- Holds the thin plastic cover of a spraying drone down on its frame plate; six hold one cover, 1,200 a year.
- Datum: the screw's axis and the plate's top face.
- An M3 x 8 screw comes up through the 1.2 mm plate and is undone often.
- The cover's flat ABS wall has its inner face 9.5 mm outboard of the screw at 2 mm height, leaning inward 3 degrees as it rises.
- The wall's rim must end up 2 mm above the plate, on a rubber strip 2.5 mm thick when free. The strip reaches in to 7 mm from the screw's axis.
- Load: suction on the cover at 15 m/s, about 16 N over all six, plus a finger-tight screw.
- Damp, with traces of farm chemicals.

The lug has to turn an upward screw into a hold on a leaning wall, and also set how far the rubber is squeezed. Its foot stands on the plate, so tightening stops with the rim at 2 mm.

I print it in ABS, like the cover, and glue it to the wall. The back follows the 3 degree lean with a 0.05 mm glue gap, 11 mm high and 24 mm wide. Below 3 mm height the back steps in to 6.5 mm from the screw, which leaves the rubber strip 0.5 mm of room.

A 4 mm hole takes a heat-set M3 insert, since bare plastic threads would wear with frequent opening. It is 7.5 mm deep for the 6.8 mm of screw that comes through the plate. The top slopes down away from the wall, where less height is needed. The lug is printed on its side, so the layers run round the section and the screw's pull doesn't peel them apart.

The part in CadQuery (millimetres):

```python
"""Canopy lug. Glued inside a panel."""

from math import radians, tan
import cadquery as cq

GASKET_T, GASKET_FREE = 2, 2.5  # squeezed and free
PANEL_R = 174
SKIRT_DRAFT = 3
CANOPY_WALL = 1.5
LUG_R, LUG_W, LUG_H = 163, 24, 14

back = PANEL_R - CANOPY_WALL - LUG_R
lug = (
    cq.Workplane("XZ")
    .polyline([
        (-5, 0), (back - 3, 0), (back - 3, GASKET_FREE + 0.5), (back - 0.1, GASKET_FREE + 0.5),
        (back - 0.05 - (LUG_H - GASKET_T) * tan(radians(SKIRT_DRAFT)), LUG_H), (back - 4, LUG_H), (-5, 9),
    ])
    .close()
    .extrude(LUG_W / 2, both=True)
    .cut(cq.Workplane("XY").circle(2).extrude(7.5))  # for a heat-set insert M3
)

result = lug
```
